When the robot drives over a stone between a road roller and an end wheel, the track is pushed up into the frame. Fit something there that takes the push: four per robot, 120 a year.

Depths are below the axle line, lengths from the part's own middle. Two frame members, with undersides at 36 mm, stand at ±25 mm, each with an M6 thread at least 12 mm deep. The track's inner band, 60 mm wide, runs at 66 mm and must not rub in normal driving. It carries two rows of horns, 11 mm high and 32.4 mm over both rows, which must never be pressed. On one side a road roller's surface comes to 41 mm from the middle. On the other a wheel of 66 mm radius may stand as near as 100 mm, its axis on the axle line. Allow 400 N, half the robot's weight, on one part. Travel is in both directions, in wet grit.

The band touches this part only now and then, but it slides when it does, so it is milled from HDPE plate. It hangs 28 mm down from the frame members and stops 2 mm above the band, clear in normal driving.

A groove 35 mm wide leaves two rails of 11 mm, which press on the plain band beside the horns. It is 20 mm deep, so with the band against the rails the 11 mm horns still have 9 mm over them for dirt.

The length of 76 mm leaves 3 mm to the road roller. Both ends of the rails are ramped, 14 mm long at 30 degrees, so a bulge in the band is led under from either direction. The flat part that remains, 2 × 11 × 48 mm, carries 400 N at 0.4 MPa. Two countersunk M6 screws go through the groove's 8 mm floor, out of the horns' way.

The part in CadQuery (millimetres):

```python
"""Shoe."""

import math
import cadquery as cq

SIDES = (-1, 1)
CLEAR = {6: 6.6, 8: 9, 10: 11}
WHEEL_R = 66
BRIDGE_X = 103
BRIDGE_BOTTOM = -36
STRIP_SCREW = 6
STRIP_SINK = 13.6
STRIP_R = 6
MOTOR_BRIDGE_X = 153
SHOE_L, SHOE_GAP, SHOE_GROOVE, SHOE_RAMP, SHOE_RAMP_ANGLE = 76, 2, 20, 14, 30  # a shoe stands over the ground run between each roller and end wheel
SHOE_SCREW_X = (MOTOR_BRIDGE_X - BRIDGE_X) / 2
SHOE_H = WHEEL_R - SHOE_GAP + BRIDGE_BOTTOM
WHEEL_W = 57
GROOVE_W = 35


def tan(degrees):
    return math.tan(math.radians(degrees))


def make_shoe():
    """A stone under the ground run presses the band against its two ramped rails, and the horns stay 9 short of the groove's floor.

    Drawn upside down: z = 0 is the face against the frame members, 36 below the axle line, and z points down to the band.
    """
    shoe = (
        cq.Workplane("XY")
        .box(SHOE_L, WHEEL_W, SHOE_H, centered=(True, True, False))
        .edges("|Z")
        .fillet(STRIP_R)
    )
    for s in SIDES:
        end = s * SHOE_L / 2
        ramp = (
            cq.Workplane("XZ")
            .polyline([(end, SHOE_H), (end - s * SHOE_RAMP, SHOE_H), (end, SHOE_H - SHOE_RAMP * tan(SHOE_RAMP_ANGLE))])
            .close()
            .extrude(WHEEL_W, both=True)
        )
        shoe = shoe.cut(ramp)
    floor = cq.Workplane("XY", origin=(0, 0, SHOE_H - SHOE_GROOVE))
    groove = floor.box(2 * SHOE_L, GROOVE_W, SHOE_GROOVE, centered=(True, True, False))
    return (
        shoe.cut(groove)
        .copyWorkplane(floor)
        .pushPoints([(s * SHOE_SCREW_X, 0) for s in SIDES])
        .cskHole(CLEAR[STRIP_SCREW], STRIP_SINK, 90)
    )


result = make_shoe()
```
